Four of these rings go into each assembly, 40,000 a year. Each seals one side of a floating ball in a quarter-turn water valve.

- Ball: chromed, 40 mm, with a 25 mm bore whose mouths are rounded out to 26.8 mm. Its centre is the datum.
- Pocket: 33 mm in diameter, floor at 17 mm, with a 25 mm port through it.
- An O-ring of 30 mm bore and 1.5 mm cord sits between ring and pocket. It should be squeezed by 25 %, seal the back and press the ring on the ball as it wears.
- Pressure of 12.1 bar can push the shut ball on the ring with 925 N.
- The ball must turn by hand after months at rest, without shaving the ring.
- Drinking water, 0.5 to 82 °C.

Low friction after a long rest decides for PTFE. The ring is plain and round, so it is turned from sintered stock.

Its hollow face has a radius of 19.98 mm, a trace under the ball's 20. It touches from 26.2 to 31.2 mm in diameter. Inside that it is relieved, clear of the ball. The mouths of the ball's bore cross the face at each turn, and it is their rounding that keeps an edge from cutting in. The shut ball's 925 N on 225 mm² of projected face gives 4.1 MPa.

A step in the back leaves 1.125 mm for the 1.5 mm cord, which is the 25 % squeeze asked for. The rest of the back stands 0.15 mm off the pocket's floor, so the ring floats on the rubber. Under full thrust it lands on the floor, and the O-ring is not crushed further. The outside is 0.03 mm a side under the pocket, and the bore is 25 mm, flush with the port.

The part in FreeCAD (millimetres):

```python
"""Ball seat."""

from math import sqrt
import FreeCAD as App
import Part
from FreeCAD import Vector

PORT_R = 12.5
BALL_R = 20
BALL_LAND = 0.6
SEAT_R = 16.5
SEAT_X = 17
SEAT_CORD, SEAT_FLOAT, SEAT_NIP, SQUEEZED = 1.5, 0.15, 0.02, 0.75  # an O-ring, squeezed to that share of its cord, presses each seat on its ball


def on_ball(ball_r, r):
    """How far along the bore a ball has that radius."""
    return sqrt(ball_r**2 - r**2)


def ball_seat(ball_r, port_r, pocket_r, floor, cord):
    """A PTFE ring with a hollow face, relieved at its bore. It floats on the O-ring in the step of its back"""
    r, inner, outer, rim = ball_r - SEAT_NIP, port_r + BALL_LAND, pocket_r - 0.6 * cord, pocket_r - 0.03
    front, step, back, neck = on_ball(r, outer), floor - SQUEEZED * cord, floor - SEAT_FLOAT, pocket_r - 1.3 * cord
    middle = (inner + outer) / 2
    start = Vector(outer, 0, front)
    end = Vector(inner, 0, on_ball(r, inner))
    face = Part.Arc(start, Vector(middle, 0, on_ball(r, middle)), end).toShape()
    sides = Part.makePolygon([
        end,
        Vector(port_r, 0, on_ball(ball_r + 0.3, port_r)),
        Vector(port_r, 0, back),
        Vector(neck, 0, back),
        Vector(neck, 0, step),
        Vector(rim, 0, step),
        Vector(rim, 0, front),
        start,
    ])
    profile = Part.Face(Part.Wire([face] + sides.Edges))
    return profile.revolve(Vector(0, 0, 0), Vector(0, 0, 1), 360)


seat = ball_seat(BALL_R, PORT_R, SEAT_R, SEAT_X, SEAT_CORD)

result = seat
Part.show(result)
```
